Two shafts with mitre gears meet at right angles in a robot's wrist, and each runs at up to 6,800 rpm in two bearings, 17 × 26 × 5 mm, that this piece holds. In distances from the point where the axes cross, the wrist body has a 34 mm bore that ends in a flat face at 26.5 mm, with a round opening of 51.5 mm over it, the bearings begin at 26.5 and 35, and six M3 screws stand on a radius of 22 mm at ±45°, ±75° and ±105°; on one of the two shafts these screws also clamp the wrist against 44 N m, a seal of 18 × 24 × 3 ends at 44, and a support bearing of 35 mm bore begins at 33.5, loaded with 700 N and free to float by 0.5. Grease fills the inside, and 800 are needed a year.

One of the two places needs everything: gear bearings, seal, support bearing and clamping. The other needs less, so one design serves both.

All its diameters share one axis, which makes it a turned part. The pilot of 34 mm is 4 mm long and centres the sleeve; the 51 mm flange only seats, on sealant that keeps the grease in. The bore is 26.04 mm, and retaining compound fills the play round the outer rings. Outside, a 35 mm spigot takes the support bearing, and its shoulder stops at 33 mm, which leaves the 0.5 mm float.

C45 is chosen for the screws. An M3 of class 12.9 presses with about 3.5 kN on 15 mm² under its head, some 240 MPa on a flange only 3 mm thick. Six of them hold 6 × 3,500 × 0.15 × 0.022 = 69 N m by friction. Their heads pass the shoulder by 0.6 mm.

The model, in CadQuery:

```python
"""Gear sleeve."""

import math
import cadquery as cq

LEAD = 0.5  # lead-in of every seat and spigot
SLIP = 0.04
BOND = 0.04  # play in the seat of a thin ring or tube, filled with retaining compound
CLEARANCE = {3: 3.4, 4: 4.5, 5: 5.5, 6: 6.6, 8: 9}


def polar(radius, angle):
    return radius * math.cos(math.radians(angle)), radius * math.sin(math.radians(angle))


WRIST_PATTERN = [polar(22, side * angle) for angle in (45, 75, 105) for side in (1, -1)]  # keeps clear of the other shaft and its gear
MITRE_BACK = 26.5
J5_BEARING = (35, 47, 7)
GEAR_BEARING = (17, 26, 5)
J5_FLOAT = 0.5
FORK_GAP = 33.5
SLEEVE_FLANGE = (51, 3)
SLEEVE_PILOT = 4
SLEEVE_END = 44
GEAR_ROOM = 34
PINION_SEAL = (18, 24, 3)
SLEEVE_LIP = SLEEVE_END - PINION_SEAL[2] - 1


def gear_sleeve_section():
    """Its pilot centres it in the gear's room, and its flange only seats."""
    flange, top, bore, spigot = SLEEVE_FLANGE[0] / 2, MITRE_BACK + SLEEVE_FLANGE[1], (GEAR_BEARING[1] + BOND) / 2, (J5_BEARING[0] - SLIP) / 2
    pilot, start, shoulder, seal = (GEAR_ROOM - SLIP) / 2, MITRE_BACK - SLEEVE_PILOT, FORK_GAP - J5_FLOAT, PINION_SEAL[1] / 2
    return [(bore + LEAD, start), (pilot - LEAD, start), (pilot, start + LEAD), (pilot, MITRE_BACK), (flange - 0.3, MITRE_BACK), (flange, MITRE_BACK + 0.3),
            (flange, top), (spigot + 1.2, top), (spigot + 1.2, shoulder), (spigot, shoulder), (spigot, SLEEVE_END - LEAD), (spigot - LEAD, SLEEVE_END),
            (seal + 0.3, SLEEVE_END), (seal, SLEEVE_END - 0.3), (seal, SLEEVE_LIP + 1), (seal - 1, SLEEVE_LIP + 1), (seal - 1, SLEEVE_LIP),
            (bore, SLEEVE_LIP), (bore, start + LEAD)]


piece = cq.Workplane("XZ").polyline(gear_sleeve_section()).close().revolve(360, (0, 0, 0), (0, 1, 0))

# Screw holes
screw_holes = (
    cq.Workplane("XY", origin=(0, 0, MITRE_BACK - 0.5))
    .pushPoints(WRIST_PATTERN)
    .circle(CLEARANCE[3] / 2)
    .extrude(SLEEVE_FLANGE[1] + 0.5)
)

result = piece.cut(screw_holes)
```
